Wanted: the crankshaft that rocks a tray table 9 degrees each way through a link and a 50 mm lever, at 60 turns a minute. The belt drive gives 0.8 N m at most. 150 a year; buffer may splash it.

Measure along the axis from the outer face of the bearing next to the link.
- Two bearings of 8 mm bore, 5 mm wide, inner rings 10.6 mm across, occupy 0 to 16 mm inward.
- Then come a 1 mm shim and a belt pulley, 16 mm long, 8 mm bore, with an M4 set screw 3.5 mm from its near end.
- Outward, the link runs from 7 mm on. It is 7.8 mm thick and turns on a shoulder screw, 5 × 8 mm, with 5.5 mm of M4 thread.
- A switch roller, 3.2 mm wide, is centred 2.2 mm outward. Its centre stays 14.4 mm from the axis, but must come at least 3 mm closer when the link's screw is on the far side. The roller is 4.8 mm across.

A 50 mm lever that tilts 9 degrees moves 50 × sin 9 = 7.8 mm, so the throw is 8 mm.

Shaft, crank web and switch cam are one stainless piece, turned from bar. The web is a disc, 24 mm across and 6 mm thick, which fills the room between bearing and link behind a 1 mm collar. Its rim holds the roller at 12 + 2.4 = 14.4 mm. A flat milled 8.5 mm from the axis, opposite the link's screw, lets the roller in by 3.5 mm. Its edges are blended to R4 so the roller climbs out smoothly.

Square to the crank, the link pulls with 0.8 / 0.008 = 100 N, 13.5 mm from the near bearing's middle. That bends the 8 mm journal with 27 MPa. If the table jams near the end of its stroke, the pull grows: with crank and link 10 degrees from in line it is 100 / sin 10 = 576 N, and the journal bears 155 MPa. Soft stainless bar yields at about 190 MPa. Nearer the end the link has less than 0.2 mm to go, which the table takes up by springing.

The journal is 8.004 mm for a light press in the bearings. Under the pulley the shaft drops to 7.98 mm, so the pulley slides on, and a flat takes its set screw.

The model, in CadQuery:

```python
"""Crank. The disc stands on z = 0, with the link's screw at -x; its flat lets the switch roller in. The bearing's outer face is at z = -1, and outward is +z."""

import cadquery as cq

LEAD_IN = 0.3
SHAFT_D = 8
COLLAR_D = 10.5
COLLAR_L = 2
JOURNAL = SHAFT_D + 0.004
CRANK_D = SHAFT_D - 0.02
SET_FLAT = 3.5
SET_FLAT_AT = 12
SET_FLAT_L = 6.5
THROW = 8
CRANK_POST_X, CRANK_POST_T, CAM_D, CAM_T, CAM_FLAT, CAM_BLEND = 201.5, 14, 24, 6, 8.5, 4


def turned(points):
    """A body of revolution about z, from (radius, z)."""
    return cq.Workplane("XZ").polyline(points).close().revolve(360, (0, 0, 0), (0, 1, 0))


ROCK_BELT_X = CRANK_POST_X - 13.5
CAM_X = CRANK_POST_X + CRANK_POST_T + COLLAR_L
CRANK_END, CRANK_STEP = ROCK_BELT_X - 4.5 - CAM_X, CRANK_POST_X - 1 - CAM_X

r, end, step = CRANK_D / 2, CRANK_END, CRANK_STEP
crank = turned([(0, end), (r - LEAD_IN, end), (r, end + LEAD_IN), (r, step - 0.5), (JOURNAL / 2, step), (JOURNAL / 2, -1), (COLLAR_D / 2, -1), (COLLAR_D / 2, 0), (CAM_D / 2, 0), (CAM_D / 2, CAM_T), (0, CAM_T)])
crank = crank.cut(
    cq.Workplane(origin=(CAM_FLAT, 0, 0)).box(CAM_D, CAM_D, CAM_T, centered=(False, True, False))
)
crank = crank.faces(">X").edges("|Z").fillet(CAM_BLEND)
crank = crank.cut(  # flat for the pulley's set screw
    cq.Workplane(origin=(SET_FLAT, 0, end + SET_FLAT_AT)).box(2, SHAFT_D, SET_FLAT_L, centered=(False, True, True))
)
crank = crank.faces(">Z").workplane(origin=(0, 0, 0)).moveTo(-THROW, 0).hole(4, CAM_T)

result = crank
```
